Two angular contact bearings, 50 × 80 × 16 mm and mounted back to back, carry the nose end of a router spindle at 18,000 rpm, and this part keeps their outer rings 20 mm apart in an 80 mm steel bore. The ring faces it meets are flat from 69 to 78 mm in diameter, and an inner spacer of the same length, 59 mm across, turns with the shaft inside it. At standstill the tool release pushes up to 7 kN from one outer ring to the other through this part; the bearings are greased for life, their light preload must not change, and 400 spacers are needed a year.

Length is what matters in this ring. In a back-to-back pair an outer spacer longer than the inner one adds preload, and a shorter one takes it away. Both ends are therefore ground flat and parallel, to the same 20 mm as the inner spacer. I turn it from 100Cr6 tube and harden it before grinding, so that the faces keep their size under the bearing rings.

The outside is 79.96 mm, which slides into the 80 mm bore by hand and leaves the bearings to do the locating. The bore is 71 mm. That clears the turning inner spacer by 6 mm all round and still leaves a wall of about 4.5 mm.

At each end the contact runs from 72 to 78 mm, about 700 mm², so the release force presses with 7,000 / 700 = 10 MPa. Both ends have 0.5 mm chamfers, inside and out, turned before hardening. Without them a sharp outer edge could score the 80 mm bore on the way in, and a grinding burr on the inner edge would lie under the bearing ring and upset the preload.

CAD program (build123d, mm):

```python
"""Front outer spacer."""

from build123d import *

CENTRE = [(0, 0)]
FIT = 0.04
FRONT_OD = 80  # of the bearings
FRONT_SPACER = 20
CUT = Mode.SUBTRACT


def boss(d, z0, z1, at=CENTRE, mode=Mode.ADD):
    with Locations(*[(x, y, (z0 + z1) / 2) for x, y in at]):
        Cylinder(d / 2, abs(z1 - z0), mode=mode)


def bore(d, z0, z1, at=CENTRE):
    boss(d, z0, z1, at, CUT)


def rims(*rings):
    """The circular edges at (diameter, z)."""
    return [e for e in edges().filter_by(GeomType.CIRCLE) for d, z in rings
            if abs(2 * e.radius - d) < 0.25 and (e.arc_center - Vector(0, 0, z)).length < 0.15]


def ring_of(bore_d, outside, length):
    with BuildPart() as ring:
        boss(outside, 0, length)
        bore(bore_d, 0, length)
    return ring.part


bore_d = 71
outside = FRONT_OD - FIT
length = FRONT_SPACER

with BuildPart() as spacer:
    add(ring_of(bore_d, outside, length))
    chamfer(rims((bore_d, 0), (outside, 0), (bore_d, length), (outside, length)), 0.5)

result = spacer.part
```
